A foam calf pad on a running-blade frame needs an outer skin.

- The pad is a rolled strip 100 mm tall. Round its outside it measures about 501 mm from end to end, and one end tucks under the other.
- A stiffening shell lies between pad and skin. At the back of the calf, about 220 mm from the outer end, a rib on that shell sticks out through the skin. Where it passes through, it is 42 mm wide over its flares and reaches from 40 mm below mid-height to 22 mm above.
- A closing strap with hook tape winds round the outside, and should also hold where it strays off its own loop tape.
- The skin's edges are bound with tape afterwards.
- Sweat and frequent opening; 40 a year.

Where the strap climbs off its own loop tape, its hooks land on this skin. I therefore make it from loop-faced fabric, 1 mm thick, so the whole outside becomes part of the fastening.

The blank has the pad's own height and length. The binding closes its edges, so it needs no hem allowance.

One window lets the shell's rib through. It is 43 mm wide and 64 mm tall, which leaves 0.5 mm at each side of the flares and 1 mm above and below. A closer fit would pucker the fabric; a larger hole would bare the shell. The blank is laser-cut flat with the window in it, and rolled round the pad.

The model, in FreeCAD:

```python
"""Cuff cover."""

import math
import FreeCAD as App
import Part
from FreeCAD import Vector

PRINT_PLAY = 0.3
CUFF_R = 74
CUFF_H = 100
FOAM_T, COVER_T, CUFF_SPLIT, TUCK_R = 8, 1, 4, 50
CUFF_LAP = 45  # degrees that the near end runs on under the far one: it slides, for calves of 320 to 420 round
BINDING_T = 1
SHELL_H = 80
RAIL_W = 28
GUSSET_TOP = 22
GUSSET_FLARE = 7
COVER_WINDOW = (RAIL_W + 2 * GUSSET_FLARE + 1, -SHELL_H / 2 - 1, GUSSET_TOP + 1)  # width, foot, head


def polar(radius, degrees):
    return App.Rotation(Vector(0, 0, 1), degrees).multVec(Vector(radius, 0, 0))


class Track:
    """A line in the XY plane, of straights and tangent arcs (radius, degrees; left is positive). Offsets count to its left."""

    def __init__(self, start, heading, legs):
        self.legs, self.length, point = [], 0, Vector(start)
        for leg in legs:
            radius, turn = leg if isinstance(leg, tuple) else (0, 0)
            run = radius * math.radians(abs(turn)) if turn else leg
            self.legs.append((self.length, run, turn, point, heading))
            self.length += run
            point, heading = self.point(self.length), heading + turn

    def _leg(self, s):
        return next((leg for leg in reversed(self.legs) if s >= leg[0]), self.legs[0])

    def heading(self, s):
        begin, run, turn, _, heading = self._leg(s)
        return heading + turn * (s - begin) / run

    def left(self, s):
        return polar(1, self.heading(s) + 90)

    def point(self, s, offset=0):
        begin, run, turn, point, heading = self._leg(s)
        half = math.radians(turn * (s - begin) / run / 2)
        chord = (s - begin) * (math.sin(half) / half if half else 1)
        return point + polar(chord, heading + math.degrees(half)) + self.left(s) * offset

    def spans(self, s0, s1):
        cut = [(max(s0, begin), min(s1, begin + run), turn) for begin, run, turn, *_ in self.legs]
        return [span for span in cut if span[1] - span[0] > 1e-6]

    def edges(self, offset, s0, s1):
        ends = [([self.point(s, offset) for s in (a, (a + b) / 2, b)], turn) for a, b, turn in self.spans(s0, s1)]
        return [Part.Arc(*p).toShape() if turn else Part.LineSegment(p[0], p[2]).toShape() for p, turn in ends]

    def band(self, low, high, s0, s1):
        near, far = [Part.LineSegment(self.point(s, low), self.point(s, high)).toShape() for s in (s0, s1)]
        return Part.Face(Part.Wire(self.edges(low, s0, s1) + [far] + self.edges(high, s0, s1)[::-1] + [near]))


PAD_WALL = FOAM_T + COVER_T
LAP_R = CUFF_R - PAD_WALL - 2 * BINDING_T - PRINT_PLAY
TUCK = math.degrees(math.acos((LAP_R - TUCK_R) / (CUFF_R - TUCK_R)))
CUFF = Track(polar(CUFF_R, CUFF_SPLIT), CUFF_SPLIT + 90,
             [(CUFF_R, 360 - TUCK), (TUCK_R, TUCK), (CUFF_R - TUCK_R) * math.sin(math.radians(TUCK)), (LAP_R, CUFF_LAP)])
PAD_SPAN = (BINDING_T, CUFF.length - BINDING_T)

width, foot, head = COVER_WINDOW
profile = CUFF.band(0, COVER_T, *PAD_SPAN).translated(Vector(0, 0, -CUFF_H / 2))
cover = profile.extrude(Vector(0, 0, CUFF_H))
window = Part.makeBox(RAIL_W, width, head - foot, Vector(-CUFF_R - RAIL_W / 2, -width / 2, foot))

result = cover.cut(window)
Part.show(result)
```
